This arm carries one rotor of a 100 g folding quadcopter and swings back for the pocket. Datum: u from the hinge axis toward the rotor, v to the left, z from the ground, in mm.

- Hinge: post 4.8 across, room from z 33.5 to 40.5. A sprung nose, tip radius 0.5, when free 4.3 from the axis, clicks in at 210° and 101° from the arm's direction, anticlockwise from above; let-go torque 30 to 50 mN m.
- Rotor shaft at u 71 in two bushes, 3 outside and 2 long. Its gear, 12.4 across, turns between z 32.6 and 35.4, hub and blades above z 45.5 but for a stem 3.5 across.
- Motor 7 x 20, lying along u, axis z 35.3, front face at u 61.6. It needs air.
- Its two leads reach the body beside the post with their plug, 2.8 x 1.4.
- A cover closes the arm from below, at z 30 and under the rotor at z 32.3; its 1.6 holes are at (61.9, ±6.6) and (35, 0).
- Knock: 15 N upright on the hub.
- 200,000 a year.

I mould the arm in ABS as a channel open below, so that motor, shaft and leads all go in from one side. The beam's walls are 0.9 mm.

The neck is lower and carries the whole knock. At the lead slot, 15 N x 67 mm = 1,005 N mm meets a section modulus of about 37 mm³, which gives 27 MPa. That takes 2 mm side walls and a 1.5 mm roof. The slot itself is 3.4 x 1.6 mm and just passes the plug.

The eye has two notches with 35° flanks that flatten to 20° at the mouth, so that dry plastic can't lock. Two saddles, 0.06 mm narrower than the can, grip the motor between end stops, and six holes above let its heat out.

Both bushes press into one tower, 0.015 mm tight, so their bores come from the same moulding. The pod's thin skin is the weak spot: I estimate that it yields from 16 N.

The model, in CadQuery:

```python
"""Front left arm."""

import math
import cadquery as cq

WALL = 0.9
DRAFT = 1.0
FINE_DRAFT = 0.6  # ribs, bosses and bores
LEAD_IN = 0.3
SCREW_HEAD_HEIGHT = 1.16
PILOT = 1.1
PILOT_DEPTH = 4.6
BOSS = 3.2
SEAT = 1.2  # plastic under a screw's head
ANGLE, FOLD, LENGTH = -30, 109, 71
BOTTOM, TOP, HALF = 30, 41.4, 6.45
NECK_BOTTOM, NECK_TOP, NECK_HALF = 33.5, 40.4, 5.5
RAMP_FOOT, RAMP_RUN = (15.8, 18.3), 1.9
KEEL = (16, 19.7)
POD_TOP, SPLIT, EAR_OFFSET = 41.5, 32.3, 6.6
EYE_RADIUS = 5.5
EYE_BORE = 5.05
NECK_FLARE = 3.5  # the neck has its own width from here on
NECK_WALL, NECK_ROOF = 2, 1.5  # the neck bears 15 N at the hub, and yields from about 25 N
WIRE_SLOT, WIRE_SLOT_AT = (3.4, 1.6), 4  # passes a motor's plug, and keeps its leads close to the post
NOSE_POINT, NOSE_FLANK = 4.35, 50  # radius to which the flanks of the seated nose run
NOSE_RADIUS = 0.5
NOTCH_FLANK, NOTCH_KNEE, NOTCH_MOUTH = 35, 4.9, 20  # from the knee's radius on the flanks flatten, so that dry ABS can't lock; the arm lets go at 30 to 50 mN m
VENT, VENT_FIRST, VENT_PITCH, VENT_SPREAD = 2.4, 12.2, 4.95, 0.42  # the spread is a share of the arm's width
EAR_BACK = 9.1
EAR = 4.8
EAR_BOSS = 3
EAR_BOSS_HEIGHT = 5.4
COVER_SCREW_BACK = 36
POD_RADIUS, CAP_RADIUS, CAP_STEP, CAP_RISE, WELL_RADIUS = 9, 7.7, 0.7, 1.4, 3.1
PROW = [(2, 8.6), (8.4, 6.6), (11.7, 2.8)]
PROW_TOP, GUARD_NOTCH, GUARD_NOTCH_AT = -6.2, (3.8, 1.7), 9.7  # the notch is for a propeller guard; its width and depth
PROW_CORE = (7.7, 26, 4)  # radius, angle and diameter of two hollows under the prow
LUG, LUG_CIRCLE, LUG_ANGLE, LUG_TOP = 3, 9.1, 33, -1.5
BEAD, BEAD_ANGLE, BEAD_TOP = 1.8, 134, -0.5
MOTOR_D = 7
MOTOR_LENGTH = 20
MOTOR_BACK, MOTOR_AXIS = 9.4, -6.2  # its front face from the rotor, its axis from the pod's rim
SADDLES, SADDLE_JAW, RIB = (14.7, 26.5), 0.6, 1  # the jaws reach this far past the motor's axis
MOTOR_GRIP = 0.06
BUSH_D = 3
BUSH_LENGTH = 2
BUSH_SEATS, BUSH_GRIP = (-6.1, -BUSH_LENGTH), 0.015  # a light press, which leaves 10 MPa in the tower
TOWER, TOWER_BOTTOM = 4.8, -6


def slope(degrees):
    return math.tan(math.radians(degrees))


def around(radius, degrees):
    """Two spots on a circle about the pod, one on each side of the arm."""
    u, v = radius * math.cos(math.radians(degrees)), radius * math.sin(math.radians(degrees))
    return [(LENGTH + u, v), (LENGTH + u, -v)]


def circles(spots, diameter, start, end, draft=0):
    """Round prisms from one level to another; with draft they narrow on the way."""
    return cq.Workplane("XY", origin=(0, 0, start)).pushPoints(spots).circle(diameter / 2).extrude(end - start, taper=draft)


def turned(points, at=(0, 0, 0)):
    """Revolves an (r, z) profile about an upright axis."""
    return cq.Workplane("XZ", origin=at).polyline(points).close().revolve(360, (0, 0, 0), (0, 1, 0))


def pilot_hole(spot, face):
    """A pilot hole with its lead-in, upwards from a face."""
    return turned([(0, 0), (PILOT / 2 + LEAD_IN / 2, 0), (PILOT / 2, LEAD_IN), (PILOT / 2, PILOT_DEPTH), (0, PILOT_DEPTH)], (*spot, face))


def arm_plan(wall=0):
    """Eye, neck and beam seen from above; with a wall, the channel inside them."""
    neck, beam = NECK_HALF - wall * NECK_WALL / WALL, HALF - wall
    start = [(EYE_BORE / 2 + wall, neck)] if wall else [(0, EYE_RADIUS), (NECK_FLARE, neck)]
    flanks = []
    for way, foot in zip((-1, 1), RAMP_FOOT):
        flare = [(foot + 3 * wall, neck), (foot + 4 * wall + RAMP_RUN, beam)]
        flanks.append([(u, way * v) for u, v in [*start, *flare, (LENGTH - TOWER, beam)]])
    plan = cq.Workplane("XY", origin=(0, 0, BOTTOM)).polyline([*flanks[0], *reversed(flanks[1])])
    if not wall:
        plan = plan.threePointArc((-EYE_RADIUS, 0), flanks[0][0])
    return plan.close()


def arm_beam(wall=0):
    """The beam, stepping down to its neck over a slanted ramp."""
    du, dv = RAMP_FOOT[1] - RAMP_FOOT[0], 2 * NECK_HALF
    ramp = cq.Plane(origin=(RAMP_FOOT[0], -NECK_HALF, 0), xDir=(dv, -du, 0), normal=(-du, -dv, 0))
    rise, run = 2 * (TOP - NECK_TOP), 2 * RAMP_RUN
    low, shift = NECK_TOP - wall * NECK_ROOF / WALL, wall
    step = (
        cq.Workplane(ramp)
        .polyline([(-40, low), (shift, low), (shift + run, low + rise), (-40, low + rise)])
        .close()
        .extrude(30, both=True)
    )
    return arm_plan(wall).extrude(TOP - wall - BOTTOM, taper=DRAFT).cut(step)


def arm_keel(reach=30):
    """What lies under the arm, seen from the side."""
    ear = LENGTH - EAR_BACK
    line = [(-reach, NECK_BOTTOM), (KEEL[0], NECK_BOTTOM), (KEEL[1], BOTTOM), (ear - 1, BOTTOM), (ear - 1, SPLIT), (LENGTH + reach, SPLIT)]
    return (
        cq.Workplane("XZ")
        .polyline([*line, (LENGTH + reach, -reach), (-reach, -reach)])
        .close()
        .extrude(20, both=True)
    )


def prow():
    points = [(LENGTH + u, way * v) for way in (-1, 1) for u, v in PROW[::-way]]
    plan = (
        cq.Sketch()
        .face(cq.Wire.makePolygon(points, close=True))
        .vertices(">>X[1]").fillet(2.5)
        .reset()
        .vertices(">X").fillet(1.5)
        .reset()
    )
    return cq.Workplane("XY", origin=(0, 0, SPLIT)).placeSketch(plan).extrude(POD_TOP + PROW_TOP - SPLIT, taper=DRAFT)


def arm_room():
    """The channel and the gear chamber, open below."""
    inner, low = POD_RADIUS - WALL, SPLIT - POD_TOP
    chamber = turned([(0, low - 1), (inner + slope(DRAFT), low - 1), (inner + (low + WALL) * slope(DRAFT), -WALL), (CAP_RADIUS - WALL, -WALL), (CAP_RADIUS - 1.2 * WALL, CAP_STEP - WALL),
                      (WELL_RADIUS + 1.2 * WALL, CAP_RISE - 1.15 * WALL), (WELL_RADIUS + WALL, -1.1 * WALL), (0, -1.1 * WALL)], (LENGTH, 0, POD_TOP))
    return arm_beam(WALL).union(chamber)


def saddle(back, low, bore):
    """A rib that hangs across the channel, cut out for the motor."""
    axis, u, root = POD_TOP + MOTOR_AXIS, LENGTH - back, TOP - WALL / 2
    seat = cq.Workplane("YZ", origin=(u, 0, axis - bore / 2)).slot2D(2 * bore, bore, 90).extrude(RIB, both=True)
    return (
        cq.Workplane("XY", origin=(u, 0, root))
        .rect(RIB, 2 * HALF - WALL)
        .extrude(axis + low - root, taper=FINE_DRAFT)
        .cut(seat)
    )


def wire_way():
    """The slot in the neck, with a groove down the end of the channel."""
    (width, length), grow = WIRE_SLOT, (NECK_TOP - NECK_BOTTOM) * slope(FINE_DRAFT)
    return (
        cq.Workplane("XY", origin=(WIRE_SLOT_AT, 0, NECK_BOTTOM))
        .rect(length + 2 * grow, width + 2 * grow)
        .extrude(NECK_TOP - NECK_BOTTOM, taper=FINE_DRAFT)
    )


def tip_setback(flank):
    """How far the round tip of a nose stays back from the point of two flanks that touch it."""
    return NOSE_RADIUS * (1 / math.cos(math.radians(flank)) - 1)


NOSE_SEAT = NOSE_POINT + tip_setback(NOSE_FLANK)


def eye_notch():
    """A vee that centres the nose, with a flatter mouth."""
    bottom, rim = NOSE_SEAT - tip_setback(NOTCH_FLANK), EYE_RADIUS + LEAD_IN
    knee = (NOTCH_KNEE - bottom) / slope(NOTCH_FLANK)
    mouth = knee + (rim - NOTCH_KNEE) / slope(NOTCH_MOUTH)
    points = [(bottom, 0), (NOTCH_KNEE, -knee), (rim, -mouth), (rim, mouth), (NOTCH_KNEE, knee)]
    plan = cq.Sketch().face(cq.Wire.makePolygon(points, close=True)).vertices("<X").fillet(NOSE_RADIUS / 2).reset()
    return cq.Workplane("XY", origin=(0, 0, NECK_BOTTOM)).placeSketch(plan).extrude(NECK_TOP - NECK_BOTTOM, taper=FINE_DRAFT)


def make_front_left_arm():
    pod, rim, low = (LENGTH, 0), POD_TOP, SPLIT - POD_TOP
    ear_spots = [(LENGTH - EAR_BACK, way * EAR_OFFSET) for way in (1, -1)]
    cover_screw_spot = (LENGTH - COVER_SCREW_BACK, 0)

    neck = POD_RADIUS + low * slope(DRAFT)
    piece = arm_beam().union(
        turned([(0, low), (POD_RADIUS, low), (neck, -LEAD_IN), (neck - LEAD_IN, 0), (CAP_RADIUS, 0), (CAP_RADIUS - 0.2, CAP_STEP), (WELL_RADIUS + 0.6, CAP_RISE),
                (WELL_RADIUS, CAP_RISE), (WELL_RADIUS - 0.1, -0.1), (0, -0.1)], (*pod, rim))
    )
    piece = piece.union(prow())
    for spot in around(LUG_CIRCLE, LUG_ANGLE):
        piece = piece.union(
            turned([(0, PROW_TOP - 1), (LUG / 2, PROW_TOP - 1), (LUG / 2 - 0.1, LUG_TOP - 0.5), (LUG / 2 - 0.6, LUG_TOP), (0, LUG_TOP)], (*spot, rim))
        )
    piece = piece.union(circles(around(POD_RADIUS - 0.1, BEAD_ANGLE), BEAD, SPLIT, rim + BEAD_TOP, DRAFT))
    piece = piece.union(circles(ear_spots, EAR_BOSS, SPLIT, SPLIT + EAR_BOSS_HEIGHT, DRAFT))
    piece = piece.cut(arm_room().cut(circles(ear_spots, EAR_BOSS + 0.3, rim + 1, SPLIT, FINE_DRAFT)))
    piece = piece.cut(circles(around(*PROW_CORE[:2]), PROW_CORE[2], SPLIT, rim + PROW_TOP - 1.1, DRAFT))
    piece = piece.cut(arm_keel())
    piece = piece.cut(circles(ear_spots, EAR + 0.3, BOTTOM - 1, SPLIT, DRAFT))
    for spot in ear_spots:
        piece = piece.cut(pilot_hole(spot, SPLIT))
    width, depth = GUARD_NOTCH
    piece = piece.cut(
        cq.Workplane("XY", origin=(LENGTH + GUARD_NOTCH_AT + 2, 0, rim + PROW_TOP))
        .rect(4, width)
        .extrude(-depth, taper=DRAFT)
    )

    # Bearing tower with a seat for a bush at each end
    piece = piece.union(circles([pod], TOWER + 0.1, rim - WALL / 2, rim + TOWER_BOTTOM, FINE_DRAFT))
    seat, lower, upper = (BUSH_D - BUSH_GRIP) / 2, BUSH_SEATS[0] + BUSH_LENGTH, BUSH_SEATS[1]
    piece = piece.cut(
        turned([(0, TOWER_BOTTOM), (seat + 0.2, TOWER_BOTTOM), (seat, TOWER_BOTTOM + LEAD_IN), (seat, lower), (1, lower), (1, upper), (seat, upper),
                (seat, -0.1 - LEAD_IN), (seat + 0.2, -0.1), (0, -0.1)], (*pod, rim))
    )

    # Motor seat: two saddles between two end stops
    for back in SADDLES:
        piece = piece.union(saddle(back, -SADDLE_JAW, MOTOR_D - MOTOR_GRIP))
    for back in (MOTOR_BACK - RIB / 2, MOTOR_BACK + MOTOR_LENGTH + RIB / 2 + 0.2):
        piece = piece.union(saddle(back, 1.6, 4.2))

    face, root = BOTTOM + SEAT + SCREW_HEAD_HEIGHT, TOP - WALL / 2
    piece = piece.union(circles([cover_screw_spot], BOSS + 2 * (root - face) * slope(FINE_DRAFT), root, face, FINE_DRAFT))
    piece = piece.cut(pilot_hole(cover_screw_spot, face))
    vents = [(LENGTH - VENT_FIRST - k * VENT_PITCH, way * VENT_SPREAD * HALF) for k in range(3) for way in (1, -1)]
    piece = piece.cut(circles(vents, VENT, TOP + 1, TOP - WALL - 0.01))

    # Eye with a notch for the open and one for the folded arm
    bore = EYE_BORE / 2
    piece = piece.cut(
        turned([(0, NECK_BOTTOM), (bore + LEAD_IN, NECK_BOTTOM), (bore, NECK_BOTTOM + LEAD_IN), (bore - 0.06, NECK_TOP), (0, NECK_TOP)])
    )
    piece = piece.cut(wire_way())
    for heading in (ANGLE, ANGLE + FOLD):
        piece = piece.cut(eye_notch().rotate((0, 0, 0), (0, 0, 1), 180 - heading))
    return piece


result = make_front_left_arm()
```
